- Two of these close the sides of a robot's forearm, over a belt drive on one side and a loop of leads on the other. One shape should serve both.
- Number needed: 400 a year.
- Seat: a flat, round-ended face, 205 mm between the end centres, 49 mm outer radius. The pocket inside it has a radius of 40.
- Six M3 threads, measured from the middle: at ±146.8 on the long axis, and at ±65 along with ±44.3 across.
- A gasket between, 0.85 mm thick when squeezed.
- On the leads' side, one screw has a serrated washer under its head, 6 mm across and 0.5 mm thick, which bites through the paint and earths the cover.
- The parts inside rise 13.5 mm above the seat and must not touch. The loop of leads, 5 mm thick, reaches 37.5 mm from one end centre.
- The arm may brush against fixtures. Dust and coolant drips.

A cover on a moving forearm gets knocked, so it is a rigid shell and not thin sheet. Cast in aluminium A356 it is light enough for the arm. Sand casting suits 400 a year, and because the shape is symmetrical, one pattern serves both sides.

The shell is 18 mm high with a 4 mm top. Its inside lies 14 mm above the rim, or 14.85 above the seat with the gasket, so the belt drive has 1.35 mm to spare. The inner edge is rounded to 6 mm, and there the loop of leads has 0.86 mm. The outer edge is rounded to 11 mm, so that it slides off what it touches. The sides have 3° of draft.

The rim is 8.5 mm wide, from radius 40 to 48.5, and is milled flat for the gasket. The M3 screws sit in it. Each head stands in a notch 6.35 mm wide that opens outward, and clamps 6 mm of metal. Short screws do, and the heads stay within the outline. The notch also takes the 6 mm washer. The notches are milled, not cast: they leave only 1.5 mm of wall toward the inside, too thin for sand. The casting is held by its inside for this, so that a shifted core does not thin that wall.

The part in OpenSCAD (millimetres):

```openscad
// Side cover. z = 0 is the milled rim, 0.85 mm above the forearm's seat; Z points away from the forearm, and the origin is in the middle.

$fn = 128;
eps = 0.01;

CLEAR = 3.4;  // M3, ISO 273, medium
STOCK = 3;  // depth of the facing cut; the cast rim has 2 to come off
DRAFT = 3;

FOREARM_L = 595;
SIDE_R = 49;
SIDE_X = 390;
POCKET_R = 40;
SIDE_L = FOREARM_L - SIDE_X;
RIM_R = 44.3;
COVER_SCREWS_AT = [
    [SIDE_L / 2 + RIM_R, 0], [-SIDE_L / 2 - RIM_R, 0],
    [65, RIM_R], [-65, RIM_R], [-65, -RIM_R], [65, -RIM_R]
];
COVER_H = 18;
COVER_R = 48.5;
COVER_EDGE = 11;
COVER_WALL = 4;
COVER_GRIP = 6;
COVER_NOTCH = 6.35;
COVER_NOTCH_WAYS = [0, 180, 90, 90, 270, 270];  // each screw head sits in a notch that opens outward
ROOM_EDGE = 6;

// A drafted stadium from z = -2 up to a height, with a fillet around its top; r is the radius at its foot.
module drafted(r, height, edge, steps = 16) {
    z = height - edge;
    x = r - (z + 2) * tan(DRAFT) - edge / cos(DRAFT);
    arc = [for (k = [0 : steps])
        let (a = DRAFT + (90 - DRAFT) * k / steps)
        [x + edge * cos(a), z + edge * sin(a)]];

    hull()
        for (side = [-1, 1])
            translate([side * SIDE_L / 2, 0, 0])
                rotate_extrude()
                    polygon(concat([[0, -2], [r, -2]], arc, [[0, height]]));
}

module side_cover_skin() {
    drafted(COVER_R, COVER_H, COVER_EDGE);
}

module side_cover_room() {
    translate([0, 0, -eps])
        linear_extrude(eps * 2)
            square(eps, center = true);
    drafted(POCKET_R, COVER_H - COVER_WALL, ROOM_EDGE);
}

module notch() {
    hull()
        for (x = [0, 10])
            translate([x, 0, 0])
                cylinder(d = COVER_NOTCH, h = COVER_H);
}

module cover_flat() {
    length = SIDE_L + 2 * SIDE_R + 4;
    width = 2 * SIDE_R + 4;
    translate([-length / 2, -width / 2, -STOCK])
        cube([length, width, STOCK]);
}

difference() {
    side_cover_skin();
    side_cover_room();
    for (k = [0 : len(COVER_SCREWS_AT) - 1])
        translate(COVER_SCREWS_AT[k]) {
            translate([0, 0, COVER_GRIP])
                rotate(COVER_NOTCH_WAYS[k])
                    notch();
            translate([0, 0, -1])
                cylinder(d = CLEAR, h = COVER_GRIP + 2);
        }
    cover_flat();
}
```
